A motor controller lies inside the end of a drone's boom and has to lose about 15 W through the boom's wall, which the rotor's wash cools. Design the piece between them.

The boom is an aluminium tube, 32 mm outside and 30 mm inside. The controller has a flat metal base, 24 mm wide and 55 mm long, is 14 mm high with lightly rounded edges, and weighs 45 g. It starts 14 mm inside the tube's end and 80 mm from the rotor's axis, which lies beyond that end. The motor pod's plastic sleeve covers the first 28 mm of the tube, and the screws' heads must clear it. The controller is bonded to the piece with heat-conducting adhesive, and heat-conducting paste goes between the piece and the tube. The two go in together from the tube's end, and the wires pass at both ends of the controller. The tube may be drilled from below for M3 x 6 button screws, whose heads stay outside. No screw may touch the controller. Loads are 3 g and motor vibration. Each aircraft has four, so plan for 600 a year.

Heat needs metal and a large, close contact, so the saddle is a segment of a 30 mm circle that lies in the tube's bore. Over 40 mm of length it touches about 990 mm² of wall.

The flat top is 9 mm below the tube's axis. The bore is exactly 24 mm wide there, so the controller sits as low as it can, and its upper corners, 5 mm above the axis, stay 2 mm inside the bore. The saddle is 22 mm wide, which avoids feather edges at the sides.

The section is constant, so it is sawn from an extruded 6063 bar; 600 pieces use about 25 m a year. Two M3 threads, 18 mm apart, go through the 6 mm thick middle. A 6 mm screw loses 1 mm in the tube's wall and so stops 1 mm short of the controller.

The part in CadQuery (millimetres):

```python
"""Controller saddle. A length of segment bar that fits the boom's bore; the origin is on the boom's axis under the rotor."""

import cadquery as cq

BOOM_D = 32
BOOM_WALL = 1
LIFT_ESC, LIFT_ESC_Y, LIFT_ESC_Z = (24, 55, 14), 80, -9
SADDLE, SADDLE_Y = (22, 40), LIFT_ESC_Y + LIFT_ESC[1] / 2
LIFT_ESC_SCREWS = (SADDLE_Y - 9, SADDLE_Y + 9)  # from the rotor

boom_bore = (
    cq.Workplane("XZ", origin=(0, SADDLE_Y, 0))
    .circle(BOOM_D / 2 - BOOM_WALL)
    .extrude(SADDLE[1], both=True)
)

saddle = (
    cq.Workplane("XY", origin=(0, 0, LIFT_ESC_Z))
    .center(0, SADDLE_Y)
    .rect(*SADDLE)
    .extrude(-BOOM_D)
    .intersect(boom_bore)
    .copyWorkplane(cq.Workplane("XY", origin=(0, 0, LIFT_ESC_Z)))
    .pushPoints([(0, y) for y in LIFT_ESC_SCREWS])
    .hole(3, 8)  # M3
)

result = saddle
```
